- Sets one end position of a front derailleur; each has two, so 120,000 are needed a year.
- Threads into an aluminium body: M4 × 0.7, with 8 mm or more of thread. The body's top lies about 17 mm above the pivot of the swinging link.
- The end bears on a rounded stop of that link, about 6 mm above the pivot. The stop rolls sideways under it as the setting changes.
- Adjustment: up to 2.6 mm further in.
- Load: up to 950 N along the screw, struck at each shift.
- The axis of the second screw passes 6.9 mm away at head height.
- It must hold its setting under vibration, and be turned by hand with a hex key or a flat screwdriver.
- Outdoors, in road salt.

From the body's top to the stop is about 11 mm, and the adjustment adds 2.6 mm. The shank is therefore 14 mm long, and the head still stands clear with the screw turned fully in.

The tip is flat, 3 mm across inside a 0.5 mm chamfer. A rounded stop can roll under a flat without changing the screw's height. Even where the M4 core is drilled, as below, 950 N is only about 190 MPa. Bolt steel 23MnB4, hardened to class 10.9, is chosen for the tip's surface, with black zinc against salt.

The head is 6.6 mm across, so two of them pass side by side. It has a 2.5 mm hex socket and a 0.9 mm slot across it, for either tool.

Against creeping, a blind 2 mm hole is drilled into the thread 8.5 mm below the head, for a nylon pellet. There it stays inside the body's thread over the whole adjustment. The screw is cold headed and its thread rolled.

The model, in FreeCAD:

```python
"""Limit screw."""

import math

import FreeCAD as App
import Part
from FreeCAD import Vector

LIMIT_D = 4
LIMIT_L = 14
LIMIT_HEAD = 6.6
LIMIT_HEAD_H = 3.2
LIMIT_KEY = 2.5
LIMIT_SOCKET = 2.2
LIMIT_SLOT = 0.9
PELLET_D, PELLET_FLOOR, PELLET_AT = 2, 0.4, 8.5  # nylon thread lock


def drilled(d, depth):
    """A blind hole down from y = 0, with the drill's point."""
    up = Vector(0, 1, 0)
    bore = Part.makeCylinder(d / 2, depth + 1, Vector(0, -depth, 0), up)
    point = Part.makeCone(0, d / 2, 0.3 * d, Vector(0, -depth - 0.3 * d, 0), up)
    return bore.fuse(point)


def edges_at(shape, z):
    """The edges that lie at height z."""
    return [e for e in shape.Edges if all(abs(v.Z - z) < 1e-6 for v in e.Vertexes)]


PELLET_L = LIMIT_D / 2 - PELLET_FLOOR

head = Part.makeCylinder(LIMIT_HEAD / 2, LIMIT_HEAD_H)
head = head.makeFillet(0.7, edges_at(head, LIMIT_HEAD_H))
head = head.makeFillet(0.3, edges_at(head, 0))

shank = Part.makeCylinder(LIMIT_D / 2, LIMIT_L, Vector(0, 0, -LIMIT_L))
shank = shank.makeChamfer(0.5, edges_at(shank, -LIMIT_L))

key_r = LIMIT_KEY / math.cos(math.pi / 6) / 2
corners = [
    Vector(
        key_r * math.cos(i * math.pi / 3),
        key_r * math.sin(i * math.pi / 3),
        LIMIT_HEAD_H,
    )
    for i in range(6)
]
socket = Part.Face(Part.makePolygon(corners + corners[:1])).extrude(
    Vector(0, 0, -LIMIT_SOCKET)
)

slot = Part.makeBox(
    2 * LIMIT_HEAD,
    LIMIT_SLOT,
    2 * LIMIT_SLOT,
    Vector(-LIMIT_HEAD, -LIMIT_SLOT / 2, LIMIT_HEAD_H - LIMIT_SLOT),
)

pellet = drilled(PELLET_D, PELLET_L).translated(Vector(0, LIMIT_D / 2, -PELLET_AT))

result = head.fuse(shank).cut(socket).cut(slot).cut(pellet).removeSplitter()
Part.show(result)
```
